Hold a motor's rear bearing in its end cap against a pull of up to 200 N along the shaft. The bearing's outer ring is 32 mm across and stands 0.5 mm proud of the cap's hub; take its front face as datum. Three M3 countersunk screws come through the cap from behind, on a 19.5 mm radius, 120° apart, and reach 2.9 mm past the datum. A 17 mm bush turns in the middle, and the bearing's shield must not be touched. The rotor begins 4.46 mm in front of the datum, and a fixed insulator leaves a 51 mm circle. Make 3,000 a year for dry air at about 80 °C.

A flat ring does this with least work, because the screws can pull it straight onto the bearing. It rests on the outer ring and, thanks to the 0.5 mm step, never on the hub. The clamping force therefore always reaches the bearing.

The bore is 27 mm. That leaves a contact band about 2.2 mm wide on the outer ring and 5 mm a side round the turning bush. The outside is 48 mm, which gives 1.5 mm a side within the insulator.

The screws arrive from behind, and no nut could be held in front, so the plate itself is threaded. At 3.04 mm it gives M3 about six turns, for 67 N a screw. It also stays 1.4 mm clear of the rotor. The ring is laser-cut from mild steel, drilled and tapped in a jig, and zinc plated.

The model, in FreeCAD:

```python
"""Bearing retainer. Three screws draw it onto the rear bearing's outer ring."""

import math
import FreeCAD as App
import Part
from FreeCAD import Vector

RETAINER_D = 48
RETAINER_BORE = 27
RETAINER_T = 3.04
RETAINER_R = 19.5
ENCODER_ANGLE = -30


def polar(r, degrees, z=0):
    return Vector(r * math.cos(math.radians(degrees)), r * math.sin(math.radians(degrees)), z)


RETAINER_SCREWS = [polar(RETAINER_R, ENCODER_ANGLE + 60 + 120 * k) for k in range(3)]


def ring(outside, bore, height):
    return Part.makeCylinder(outside / 2, height).cut(
        Part.makeCylinder(bore / 2, height + 2, Vector(0, 0, -1))
    )


plate = ring(RETAINER_D, RETAINER_BORE, RETAINER_T)
for screw in RETAINER_SCREWS:
    plate = plate.cut(Part.makeCylinder(3 / 2, RETAINER_T + 2, screw - Vector(0, 0, 1)))

result = plate
Part.show(result)
```
